- The board closes the top of a cupboard and ties its two side walls together. An open bay with a pull-out shelf sits above it.
- Datum: x from the middle, y from the walls' front edges, z from the deck's underside.
- Walls: inner faces at x = ±180, 15 mm thick, 360 deep.
- Back panel: 9 mm thick, centred on y = 349.5; its upper edge rises about 5 mm above z = 0 and must be held.
- Room: the shelf's runners start at z = 20.
- Load: a 50 N sideways push on the cabinet's top, about 430 mm higher, racks the joint with some 21 N·m, shared with the back panel. Nothing is meant to stand on the deck.
- Front and rear edges can be seen; steam reaches them.
- Quantity: 3,000 a year.

The room below the runners allows 18 mm plywood, and I use it: the ends must take both screws and dowels, and a 6 mm dowel then has 6 mm of wood on each side.

The deck is exactly 360 mm long with square, bare ends, because these ends set the distance between the walls. Front and rear get 1 mm edging, so the board is sawn 358 mm deep.

Each end has three pilot holes, 3 mm across and 26 deep, at y = 35, 163 and 323. Spread like this, the screws pull the whole end tight against the wall. Two dowels at y = 67 and 291 locate it and share the shear.

A groove across the underside, 9.5 mm wide and 6 deep, takes the back panel's upper edge and leaves 12 mm above it. The captured back does most of the work against racking.

CAD program (CadQuery, mm):

```python
"""Deck."""

import cadquery as cq

board_t = 15
rail_t = 18
band_t = 1
width, depth = 390, 360
inner_x = width / 2 - board_t
back_t = 9
back_y = 349.5
groove_depth = 6
groove_w = back_t + 0.5
dowel_d = 6
dowel_edge = 19
screw_pilot = 3
side_screw_l = 40
deck_screw_y = (35, 163, 323)
deck_dowel_y = (67, 291)
HANDS = -1, 1

deck = cq.Workplane("XY", origin=(0, band_t, 0)).box(
    2 * inner_x, depth - 2 * band_t, rail_t, centered=(True, False, False)
)
groove = cq.Workplane("XY", origin=(0, back_y, 0)).box(
    2 * inner_x, groove_w, groove_depth, centered=(True, True, False)
)
deck = deck.cut(groove)

for h in HANDS:
    end = cq.Workplane("YZ", origin=(h * inner_x, 0, rail_t / 2))
    dowels = end.pushPoints([(y, 0) for y in deck_dowel_y]).circle(dowel_d / 2).extrude(-h * dowel_edge)
    deck = deck.cut(dowels)

    end = cq.Workplane("YZ", origin=(h * inner_x, 0, rail_t / 2))
    screws = (
        end.pushPoints([(y, 0) for y in deck_screw_y])
        .circle(screw_pilot / 2)
        .extrude(-h * (side_screw_l - board_t + 1))
    )
    deck = deck.cut(screws)

result = deck
```
